The face of a belt-drive cover exists: mild steel sheet, 160 wide by 147 high, with 12 mm corner radii. It sits on 40 mm spacers in front of an anodised side plate. What's missing is the rim between the two, so that nobody gets a finger into the pulleys from the side.

The tightest spot inside is a pulley flange, 18.1 in radius, whose axis lies 21 below the face's top edge and 23 from one side edge. The rim should follow the face's edge and stay with the face when that comes off. It mustn't hold the face off its spacers or scratch the side plate. The underside is the side nobody sees. One a machine, so twelve a year.

A strip bent round the outline makes the whole rim in one piece: 1.21 mm DC01, laser-cut, rolled round four corners, then welded shut and to the face. Four separate strips would mean four seams to weld and grind.

Thickness matters at the top, where only 2.9 mm lie between the face's edge and the pulley flange. This sheet leaves 1.7 mm.

The strip is 39.7 wide, 0.3 less than the spacers, so the face seats on the spacers first and the rim stays just off the side plate. That gap is far too small for a finger.

Its ends meet in the middle of the underside, on a straight run away from the bends, with a 0.4 mm gap for the weld. Rim and face are painted together.

CAD program (build123d, mm):

```python
"""Cover band. The drive cover's rim: its top lies on z = 0, and its ends meet in the middle of the opposite side."""

from build123d import *

GA18 = 1.21
SIDE_H = 42
DRIVE_PLATE = (240, -126)  # the deep part of the side plate, behind the cover: its length, and its lower edge as seen from the upper pulley's axis
DRIVE_COVER = 160
DRIVE_COVER_R = 12
STANDOFF = 40
COVER_H = SIDE_H / 2 - DRIVE_PLATE[1]
BAND_W, BAND_GAP = STANDOFF - 0.3, 0.4

with BuildPart() as band:
    with BuildSketch(Plane.XZ):
        with Locations((0, COVER_H / 2)):
            RectangleRounded(DRIVE_COVER, COVER_H, DRIVE_COVER_R)
            RectangleRounded(DRIVE_COVER - 2 * GA18, COVER_H - 2 * GA18, DRIVE_COVER_R - GA18, mode=Mode.SUBTRACT)
        with Locations((0, COVER_H)):
            Rectangle(BAND_GAP, 4 * GA18, mode=Mode.SUBTRACT)
    extrude(amount=BAND_W / 2, both=True)

result = band.part
```
